Each tail joint of a robot fish turns at the bottom on a short upright pin, and servo leads run through two of the three pins. 15 a year, all alike.

Datum: the underside of the dry room's acrylic floor.

- The floor has a 14.5 mm bore, 4 long. Its upper edge has a chamfer, 15.5 across and 30° to the axis, that leads an O-ring in. Above it is a recess, 20 across and 1 deep. The pin has to go in from above and must stay out of the room.
- The next link carries a PTFE bush, 12.1 bore, from 5 to 10 below the datum. Directly under it a 12 x 1.5 O-ring runs on the pin.
- In one link the space is closed 15 below the datum.
- The plugs on the leads need a clear bore of 9.5.

The link swings 40° each way and loads the bush with up to 20 N sideways. The outside is in fresh water at 0.03 MPa.

The bore is given, so the pin is really a tube with steps. An O-ring and a bush run on it under water, which calls for stainless steel 316, turned from bar.

From the top down, each step is smaller than the last, so the pin drops in from above. The head is 19.95 across and 1 thick, and fills the recess flush. The seat is 14.45 across, with a groove for a static O-ring. Then comes an M14 x 1 thread for a ring nut under the floor, and a shank of 11.97 for bush and seal. The shank's wall is 1.2 mm. At 20 N the weakest groove sees only about 2 MPa.

A 20° ramp at the tip slides into the O-ring without cutting it. The pin ends 14 below the datum, 1 clear of the closed end. Two notches in the head take a peg spanner.

CAD program (FreeCAD, mm):

```python
"""Pivot pin.

z = 0 is the top of its head, 5 above the underside of the room's floor, and z points up.
TONGUE_LOW, ROOM_LOW, PIVOT_Z and HOLDER_Z are heights above the fish's belly, where that underside is at 43.
"""

import math
import FreeCAD as App
import Part
from FreeCAD import Vector

BOND = 0.05  # play of a bonded or sliding seat
END_PLAY = 0.2  # at each thrust flange
LEAD_IN = 0.3
CORD_ROOM = 2
CORD_DEPTH = 1.15
TONGUE_LOW = 43
ROOM_LOW = 48
FLANGE_T = 1
HOUSING_D = 20
UNDERCUT = 1.4
UNDERCUT_L = 1.5
RAMP = 20  # degrees, wherever an O-ring slides onto a diameter
PIN_D, PIN_L, PIN_BORE, PIN_HEAD_T = 12, 19, 9.5, 1  # the servo leads' plugs pass the bore
PIN_SEAT, PIN_THREAD, PEG_D, PEG_R = 14.5, 14, 2, 9  # a peg spanner holds its head by two notches
PIVOT_Z = 28
PIVOT_H = 9
HOLDER_Z = PIVOT_Z + PIVOT_H + FLANGE_T + END_PLAY
PZ = Vector(0, 0, 1)
NZ = Vector(0, 0, -1)
SIDES = (-1, 1)


def mouth(at, way, d, angle=90):
    """A conical lead-in or drill point, d across."""
    return Part.makeCone(d / 2, 0, d / 2 / math.tan(math.radians(angle / 2)), at, way)


def slot(at, length, width):
    """length is that between the centres of its ends."""
    x, y = at
    r, h = width / 2, length / 2
    a, b = Vector(x + r, y - h, 0), Vector(x + r, y + h, 0)
    c, d = Vector(x - r, y + h, 0), Vector(x - r, y - h, 0)
    return Part.Face(Part.Wire([
        Part.LineSegment(a, b).toShape(),
        Part.Arc(b, Vector(x, y + h + r, 0), c).toShape(),
        Part.LineSegment(c, d).toShape(),
        Part.Arc(d, Vector(x, y - h - r, 0), a).toShape(),
    ]))


def ramp(large, small):
    """The length of an O-ring's ramp between two diameters."""
    return round((large - small) / 2 / math.tan(math.radians(RAMP)), 1)


def turned(profile):
    """Revolves a profile of (diameter, z) about z."""
    points = [Vector(d / 2, 0, z) for d, z in profile]
    face = Part.Face(Part.makePolygon(points + points[:1]))
    return face.revolve(Vector(0, 0, 0), PZ, 360)


def grooves(cuts, outside):
    """Turned grooves, each (root diameter, z0, z1)."""
    return [turned([(root, z0), (outside, z0), (outside, z1), (root, z1)]) for root, z0, z1 in cuts]


def level(face, z0, z1):
    """Extrudes a plan view from z0 to z1."""
    return face.translated(Vector(0, 0, z0)).extrude(Vector(0, 0, z1 - z0))


def shank(d, z0, z1):
    """A plain diameter with a lead-in at each end."""
    return [(d - 2 * LEAD_IN, z0), (d, z0 + LEAD_IN), (d, z1 - LEAD_IN), (d - 2 * LEAD_IN, z1)]


def ring_groove(bore, z):
    """The groove about z of a static O-ring that seals in bore."""
    return bore - 2 * CORD_DEPTH, z - CORD_ROOM / 2, z + CORD_ROOM / 2


def undercut(size, z):
    return size - UNDERCUT, z, z + UNDERCUT_L


SPIGOT_D = HOUSING_D - BOND
PIN_SHANK, PIN_TIP, PIN_MOUTH = PIN_D - 0.03, PIN_D - 2 * LEAD_IN, PIN_BORE + 2 * LEAD_IN
PIN_WALL = (TONGUE_LOW + END_PLAY - ROOM_LOW, -PIN_HEAD_T)
PIN_STEP, PIN_RING_Z = HOLDER_Z + END_PLAY - ROOM_LOW, (TONGUE_LOW - ROOM_LOW - PIN_HEAD_T) / 2
PIVOT_PIN = [(PIN_TIP, -PIN_L), (PIN_SHANK, ramp(PIN_D, PIN_TIP) - PIN_L), (PIN_SHANK, PIN_STEP), *shank(PIN_THREAD, PIN_STEP, 0)[:2], (PIN_THREAD, PIN_WALL[0]),
             *[(PIN_SEAT - BOND, z) for z in PIN_WALL], (SPIGOT_D, -PIN_HEAD_T), (SPIGOT_D, 0)]
PIN_GROOVES = [ring_groove(PIN_SEAT, PIN_RING_Z), undercut(PIN_THREAD, PIN_WALL[0] - UNDERCUT_L)]


def sleeve(outside, bore):
    return turned(outside + [(bore, outside[-1][1]), (bore, outside[0][1])])


part = sleeve(PIVOT_PIN, PIN_BORE)
for groove in grooves(PIN_GROOVES, PIN_SEAT):
    part = part.cut(groove)
part = part.cut(mouth(Vector(0, 0, 0), NZ, PIN_MOUTH))
part = part.cut(mouth(Vector(0, 0, -PIN_L), PZ, PIN_MOUTH))
for s in SIDES:
    part = part.cut(level(slot((0, s * (PEG_R + PEG_D)), 2 * PEG_D, PEG_D), -PIN_HEAD_T, 0))

result = part.removeSplitter()
Part.show(result)
```
